- Keeps a swinging cheek from rubbing on a fixed end cap, in sea water and without grease.
- From the cap's flat face: the cheek's inner face lies 1 mm away and swings ±90° at up to 18 degrees a second.
- A fixed trunnion of Ø17.7, coating included, passes through the middle.
- The cheek holds a plastic bush, Ø18 bore and Ø21 outside, flush with its inner face. The washer must also stop that bush from creeping toward the cap.
- Both metal faces are hard anodised, and the coating must not wear through.
- Side load: normally none, up to about 370 N in a jolt.
- One per unit, 100 units a year.

Acetal slides on anodised aluminium without grease and does not corrode, so it suits a wet gap that nobody lubricates.

The washer is 0.9 mm thick in the nominal 1 mm gap. The 0.1 mm left lets the cheek swing freely, but one thickness does not suit every unit. The barrel between the two end caps is 168 mm long, and at an ordinary ±0.5 mm it can close the gap to 0.5 mm, where a 0.9 mm washer would be 0.4 mm too thick and jam the cheek. So before each washer is made, the gap is measured on its own unit, with the parts coated and both cheeks bolted up, and entered in the program as `RUNNING_GAP`. The program draws the washer 0.1 mm thinner than that, and it is turned to this thickness within 0.03 mm. Its Ø18.8 bore clears the trunnion by about 1.1 mm on diameter but still overlaps the end of the bush, which keeps the bush in. The Ø32 outside spreads a jolt over at least π/4 × (32² − 22²) = 424 mm² of the cheek, outside its chamfered bore, so 370 N gives 0.9 MPa.

It has no screws or tabs, since the trunnion and the two faces hold it captive. A plain ring like this is turned from rod and parted off to thickness. At 100 a year a mould would not pay.

CAD program (build123d, mm):

```python
"""Thrust washer."""

from dataclasses import dataclass
from build123d import *

TRUNNION_D = 18
WASHER_D = 32
RUNNING_GAP = 1  # cap to cheek, nominal; enter the gap measured on the washer's own unit
WASHER_PLAY = 0.1  # lets the cheek swing freely
WASHER_T = RUNNING_GAP - WASHER_PLAY


@dataclass(frozen=True)
class Turned:
    """Half section of a round piece. Outside and inside run upward as (diameter, z) or (diameter, z, corner radius); a groove is (from diameter, to diameter, z, width)."""

    outside: list
    inside: list = ()
    grooves: list = ()


def half_section(piece):
    inside = piece.inside or [(0, piece.outside[0][1]), (0, piece.outside[-1][1])]
    corners = list(dict.fromkeys([*piece.outside, *reversed(inside)]))
    with BuildSketch(Plane.XZ) as sketch:
        Polygon(*[(c[0] / 2, c[1]) for c in corners], align=None)
        for d, z, radius in (c for c in corners if len(c) == 3):
            fillet(sketch.vertices().sort_by_distance((d / 2, z, 0))[0], radius)
        for mouth, root, z, width in piece.grooves:
            with Locations((min(mouth, root) / 2, z)):
                Rectangle(abs(mouth - root) / 2, width, align=Align.MIN, mode=Mode.SUBTRACT)
    return sketch.sketch


def land(d, z0, z1, below=0, above=0):
    """An outside diameter from z0 to z1, with a chamfer at either end."""
    return [*[(d - 2 * below, z0)] * bool(below), (d, z0 + below), (d, z1 - above), *[(d - 2 * above, z1)] * bool(above)]


def bore(d, z0, z1, below=0, above=0):
    """An inside diameter from z0 to z1, with a chamfer at either end."""
    return [(2 * d - x, z) for x, z in land(d, z0, z1, below, above)]


THRUST_WASHER = Turned(land(WASHER_D, 0, WASHER_T), bore(TRUNNION_D + 0.8, 0, WASHER_T))

with BuildPart() as washer:
    revolve(half_section(THRUST_WASHER), Axis.Z)

result = washer.part
```
